Two of these run fore and aft in a drone's body, between a belly pan and parts 50 mm above it, and together carry 22 kg of batteries at up to 3.2 g, which full thrust gives once the drone has dropped its 30 kg load. Along the beam from its middle, M3 screws come from below at ±120 and ±300 mm, and from above at -250, -155 and 145 for the battery deck, 189 and 255 for an electronics tray, and ±282 for the frame's top plate. The pan's bent edge begins 323 mm from the middle and electrical units stand 22 mm to one side of the centre line. On the same side, 268 mm from the middle toward either end, a corner of the block that ends an arm comes within 12.2 mm of that line; 200 a year are needed.

The height is settled by the two levels, so I look for a stock section 50 mm high. Box tube of 50 × 20 × 3 mm in 6061-T6 gives a flat seat above and below and stays 12 mm clear of the electrical units and 2 mm clear of the arms' blocks, so it can't be wider.

Strength is no issue. Half the batteries at 3.2 g is 345 N; even as one load in the middle of the 564 mm between the top plate's screws it makes 49 N m, or 11 MPa, and bends the beam by about 0.2 mm. The wall is set by the threads instead: 3 mm gives an M3 screw six turns, so no nuts have to be held inside a closed tube.

The beam is sawn to 630 mm, which leaves 15 mm beyond the last screws and 8 mm to the pan's bend. Four holes below and seven above are drilled and tapped in a jig, and the beam is anodised.

CAD program (CadQuery, mm):

```python
"""Deck beam."""

import cadquery as cq

BOTH = (1, -1)
STUB_BLOCK = (55, 56, 50)
BEAM_Y, BEAM_L, BEAM_W, BEAM_H, BEAM_WALL, BEAM_BOLTS, BEAM_HANGERS = 110, 630, 20, STUB_BLOCK[2], 3, (-300, -120, 120, 300), (-282, 282)
DECK_BOLTS = (-250, -155, 145)
TRAY_X = 222
DAMPERS = [(33 * i, BEAM_Y * j) for i in BOTH for j in BOTH]

BEAM_TOP_TAPS = [*DECK_BOLTS, *BEAM_HANGERS, *(TRAY_X + x for x, _ in DAMPERS[::2])]

beam = (
    cq.Workplane("YZ")
    .rect(BEAM_W, BEAM_H)
    .rect(BEAM_W - 2 * BEAM_WALL, BEAM_H - 2 * BEAM_WALL)
    .extrude(BEAM_L / 2, both=True)
)
for places, depth in ((BEAM_BOLTS, -BEAM_H), (BEAM_TOP_TAPS, BEAM_H)):
    bores = cq.Workplane("XY").pushPoints([(x, 0) for x in places]).circle(3 / 2).extrude(depth)
    beam = beam.cut(bores)

result = beam
```
